This is the small driving gear of a three-gear train in the leg of a robot's wrist. Quantity is 150 a year.

It sits on a 20.01 mm shaft end, 28 mm long. The datum is the outer face of a 6004 bearing, whose inner ring is 27 mm outside. Its seals stand still, 0.4 mm back from that face. The bearing's housing has a 42 mm bore and ends in a flat flange 2 mm beyond that face. The shaft carries a key 6 mm wide, 2.5 mm proud.

The next gear has 72 teeth of module 3, 20 degrees, hardened, on an axis 150 mm away. Its teeth run from 6 to 28 mm.

Torque is 32 N m lasting and 79 N m at peak, reversing, at 2,570 rpm in oil. The gear should hold the bearing's inner ring in place.

At 150 mm centres, module 3 gives 100 teeth in all, so this gear has 28. The teeth are 22 mm wide to match the mating gear. A hub 6 mm long and 29 mm across reaches into the housing's bore and rests on the bearing's inner ring, which keeps the teeth 4 mm clear of the flange. Where the hub overhangs that ring, it clears the seal by 0.4 mm.

The hub is thin over the keyway, 1.4 mm at the slot's corners, so the drive mustn't depend on it. It doesn't: a 19.97 mm bore on the 20.01 mm shaft grips under the teeth with some 300 N m at a friction of 0.12, against 79 N m at peak. The key is a safeguard.

Peak tooth force is 1.9 kN, about 81 MPa of bending. The speed and the hardened mate call for hard flanks, so it's 16MnCr5, turned, hobbed, case-hardened and ground in the bore. The hub must be masked from the carbon: a case 0.5 mm deep from both sides would leave only 0.4 mm of tough core over the keyway, where the press fit stretches the wall.

The model, in build123d:

```python
"""Leg gear. z = 0 is the end away from the bearing; the hub's end, z = 28, lies on the bearing's face, the datum."""

from math import acos, atan2, cos, degrees, hypot, pi, radians, sin, tan
from typing import NamedTuple
from build123d import *

KEY_PLAY = 0.04  # on the width of a hub's keyway


def polar(radius, angle):
    return radius * cos(radians(angle)), radius * sin(radians(angle))


def disc(diameter, x=0, y=0):
    return ((x, y, diameter / 2),)


class Turned(NamedTuple):
    """Steps (diameter, length) from z = 0 up; grooves (root diameter, from, to, outside); threads (d, pitch, from, to, male)."""
    outside: tuple
    inside: tuple = ()
    grooves: tuple = ()
    threads: tuple = ()
    chamfer: float = 0.5

    @property
    def length(self):
        return sum(step[1] for step in self.outside)


class Gear(NamedTuple):
    """A spur gear with its teeth from z = 0 to width, and a hub above them."""
    module: int
    teeth: int
    width: float
    bore: float
    hub: tuple = ()
    keyed: bool = True

    @property
    def radius(self):
        return self.module * self.teeth / 2

    @property
    def blank(self):
        steps = ((self.module * (self.teeth + 2), self.width), *([self.hub] if self.hub else []))
        return Turned(steps, ((self.bore, sum(step[1] for step in steps)),))


TIGHT = 0.04  # on the diameter of a pressed shaft
BEARING_FIT = 0.01  # k5
KEYS = {20: (6, 6, 3.5, 18), 32: (10, 8, 5, 70), 35: (10, 6, 3, 16), 38: (10, 8, 5, 56), 40: (12, 8, 5, 25),
        50: (10, 6, 2.5, 16), 65: (12, 8, 5, 25), 150: (20, 8, 4, 28)}  # DIN 6885, the low form in tubes: width, height, sunk, usual length
LEG_GEAR = Gear(3, 28, 22, 20 + BEARING_FIT - TIGHT, (29, 6))
BACKLASH = 0.2


def tangents(outline):
    """For each circle of an outline, the straight from it to the next."""
    lines = []
    for (x0, y0, r0), (x1, y1, r1) in zip(outline, (*outline[1:], outline[0])):
        out = degrees(atan2(y1 - y0, x1 - x0) - acos((r0 - r1) / hypot(x1 - x0, y1 - y0)))
        u, v = polar(1, out)
        lines.append(((x0 + r0 * u, y0 + r0 * v), (x1 + r1 * u, y1 + r1 * v)))
    return lines


def face_of(outline):
    with BuildSketch() as sketch:
        if len(outline) == 1:
            with Locations(outline[0][:2]):
                Circle(outline[0][2])
        else:
            lines = tangents(outline)
            with BuildLine():
                for (a, b), (c, _) in zip(lines, (*lines[1:], lines[0])):
                    TangentArc(b, c, tangent=Line(a, b) % 1)
            make_face()
    return sketch.face()


def slab(plane, outline, z0, z1, edge=0):
    """An outline extruded along the plane's normal, both rims rounded."""
    with BuildPart() as part:
        extrude(plane.offset(z0) * face_of(outline), z1 - z0, dir=plane.z_dir)
        if edge:
            rims = part.faces().sort_by(Axis(plane.origin, plane.z_dir))
            fillet(rims[0].edges() + rims[-1].edges(), edge)
    return part.solid()


def rod(plane, d, z0, z1, edge=0, at=(0, 0)):
    return slab(plane, disc(d, *at), z0, z1, edge)


def revolved(points, plane=Plane.XY, angles=(0, 360)):
    """A section of points (r, z) or (r, z, corner radius), revolved about the plane's normal."""
    with BuildPart() as part:
        with BuildSketch(Plane.XZ) as sketch:
            Polygon(*[p[:2] for p in points], align=None)
            for r, z, corner in (p for p in points if len(p) == 3):
                fillet(sketch.vertices().sort_by_distance((r, z, 0))[0], corner)
        revolve(axis=Axis.Z, revolution_arc=angles[1] - angles[0])
    return plane.location * Rot(0, 0, angles[0]) * part.solid()


def ring(inner, outer, z0, z1, plane=Plane.XY, angles=(0, 360)):
    return revolved(((inner / 2, z0), (outer / 2, z0), (outer / 2, z1), (inner / 2, z1)), plane, angles)


def cut(*solids):
    add(list(solids), mode=Mode.SUBTRACT)


def stepped(steps, chamfer, side):
    """The outline (r, z) of steps from z = 0 up, with the standing corners chamfered; side is 1 outside and -1 inside."""
    points, z = [], 0
    for k, (d, length) in enumerate(steps):
        low, high = (chamfer if n in (-1, len(steps)) or side * (d - steps[n][0]) > 3 * chamfer else 0 for n in (k - 1, k + 1))
        points += [(d / 2 - side * low, z)] * bool(low) + [(d / 2, z + low), (d / 2, z + length - high)] + [(d / 2 - side * high, z + length)] * bool(high)
        z += length
    return points


def turned(shape):
    inside = stepped(shape.inside, shape.chamfer, -1) or [(0, 0), (0, shape.length)]
    with BuildPart() as part:
        add(revolved(stepped(shape.outside, shape.chamfer, 1) + inside[::-1]))
        for root, z0, z1, outer in shape.grooves:
            cut(ring(root, 2 * root, z0, z1) if outer else rod(Plane.XY, root, z0, z1))
    return part.solid()


def toothed(module, teeth, backlash=BACKLASH):
    """The outline of a 20 degree involute gear with a tooth on +x."""
    pitch = module * teeth / 2
    base, root, tip = pitch * cos(radians(20)), pitch - 1.25 * module, pitch + module

    def half(r):
        roll = acos(min(base / r, 1))
        return degrees((pi * module / 2 - backlash) / (2 * pitch) + tan(radians(20)) - radians(20) - tan(roll) + roll)

    foot = root + 0.45 * module
    radii = max(base, foot), (max(base, foot) + tip) / 2, tip
    rounding = [(root + up * module, half(foot) + degrees(out * module / root)) for up, out in ((0.45, 0), (0.13, 0.13), (0, 0.38))]
    with BuildSketch() as sketch:
        edges = []
        for middle in (360 * k / teeth for k in range(teeth)):
            for side in (-1, 1):
                flank = [polar(r, middle + side * half(r)) for r in radii]
                edges.append(Edge.make_three_point_arc(*flank))
                edges.append(Edge.make_three_point_arc(*[polar(r, middle + side * angle) for r, angle in rounding]))
                if base > foot:
                    edges.append(Edge.make_line(polar(foot, middle + side * half(foot)), flank[0]))
            for r, centre, width in ((tip, middle, half(tip)), (root, middle + 180 / teeth, 180 / teeth - rounding[-1][1])):
                edges.append(Edge.make_three_point_arc(*[polar(r, centre + k * width) for k in (-1, 0, 1)]))
        add(Face(Wire(edges)))
    return sketch.face()


def keyway(bore, play=KEY_PLAY):
    """Width of a hub's keyway, and its depth from the axis."""
    width, height, sunk, _ = KEYS[round(bore)]
    return width + play, bore / 2 + height - sunk + 0.3


def keyway_slot(bore, z0, z1, play=KEY_PLAY):
    width, depth = keyway(bore, play)
    return Solid.make_box(depth, width, z1 - z0, Plane((0, -width / 2, z0)))


gear = LEG_GEAR

with BuildPart() as part:
    extrude(toothed(gear.module, gear.teeth), gear.blank.length, dir=(0, 0, 1))
    add(turned(gear.blank._replace(outside=((gear.blank.outside[0][0] + 0.02, gear.width), *gear.blank.outside[1:]))), mode=Mode.INTERSECT, clean=False)
    if gear.keyed:
        add(keyway_slot(gear.bore, 0, gear.blank.length), mode=Mode.SUBTRACT, clean=False)

result = part.part
```
